Under the nose of a spraying drone, one upright piece carries two 390 g pumps behind it and a camera and a 95 g radar in front. From the middle of the frame's underside, measured sideways and down, M3 fixings lie at: mounting bar ±16, 6 mm; camera ±14, 30 mm; radar ±8, 63 mm; pumps ±45, at 56, 76 and 96 mm. The camera's lead comes through from behind on the centre line, 25 mm down, and the radar's 3 mm lead passes forward 27 mm left of centre, 44 mm down. The pumps' centres of mass hang about 24 mm behind the rear face, and a hard landing triples their weight. It works in rain and spray; 300 are made yearly.

All the fixings lie in one plane, so a flat plate does the job. Phenolic laminate, 3 mm thick, stands the wet and is cheap to rout at 300 a year, with no tool to pay for.

The plate is 44 mm wide at the bar and camera and widens to 102 mm between 48 and 102 mm down, where the pumps bolt on. The narrow neck leaves the radar's lead free to pass beside it. A 32 mm wide tongue continues to 132 mm down. An upright slot, 12 x 26 mm, lets the camera's lead through.

The weakest section is at the camera: 44 less the slot and two holes leaves 25 mm. In a hard landing the pumps bend it with 0.78 x 9.81 x 3 x 25.5 = 585 N mm, which gives 15 MPa on 38 mm³, low for this laminate. The outer holes keep 4.3 mm of material to the edge, and corners have a 3 mm radius that the cutter can follow.

The model, in build123d:

```python
"""Pump plate, lying on its front face: x to the drone's right, y up from the ground, with the frame's underside at y = 284 (BELLY_Z)."""

from build123d import *

CLEAR = {3: 3.4, 4: 4.5, 5: 5.5}  # clearance holes of the metric screws
ARM_Z = 308
DECK_GAP = 42
PLATE_T = 3
DECK_Z = ARM_Z - DECK_GAP / 2
BELLY_Z = DECK_Z - PLATE_T
HANGER_R = 3
BRACKET_BAR = (44, 12, 12)
BRACKET_SCREW_X = 16
BRACKET = [(22, BELLY_Z), (22, 236), (51, 236), (51, 182), (16, 182), (16, 152)]
PUMP_X = 64
PUMP_SCREW = 19
PUMP_SCREW_Z = (188, 208, 228)
CAMERA_Z = 254
CAMERA_SCREW_X = 14
RADAR_Z = 214
RADAR_SCREW_X = 8


def both(points):
    """The points on the right and their twins on the left."""
    return [(side * x, y) for x, y in points for side in (-1, 1)]


def rounded(corners, radius):
    """A face through the corners, each rounded by its own third number or by radius."""
    with BuildSketch() as outline:
        with BuildLine():
            Polyline([c[:2] for c in corners], close=True)
        make_face()
        for c in corners:
            if r := c[2] if len(c) > 2 else radius:
                fillet(outline.vertices().sort_by_distance((*c[:2], 0))[0], r)
    face = outline.face()
    return face if face.normal_at().Z > 0 else -face


BAR_Z = BELLY_Z - BRACKET_BAR[2] / 2
PUMP_BOLTS = both([(PUMP_X - PUMP_SCREW, z) for z in PUMP_SCREW_Z])
CAMERA_BOLTS, RADAR_BOLTS, PLATE_BOLTS = both([(CAMERA_SCREW_X, CAMERA_Z)]), both([(RADAR_SCREW_X, RADAR_Z + 7)]), both([(BRACKET_SCREW_X, BAR_Z)])

with BuildPart() as plate:
    with BuildSketch():
        add(rounded(BRACKET + [(-x, z) for x, z in BRACKET[::-1]], HANGER_R))
        with Locations(PUMP_BOLTS + CAMERA_BOLTS + RADAR_BOLTS + PLATE_BOLTS):
            Circle(CLEAR[3] / 2, mode=Mode.SUBTRACT)
        with Locations((0, CAMERA_Z)):
            SlotOverall(26, 12, rotation=90, mode=Mode.SUBTRACT)
    extrude(amount=PLATE_T)

result = plate.part
```
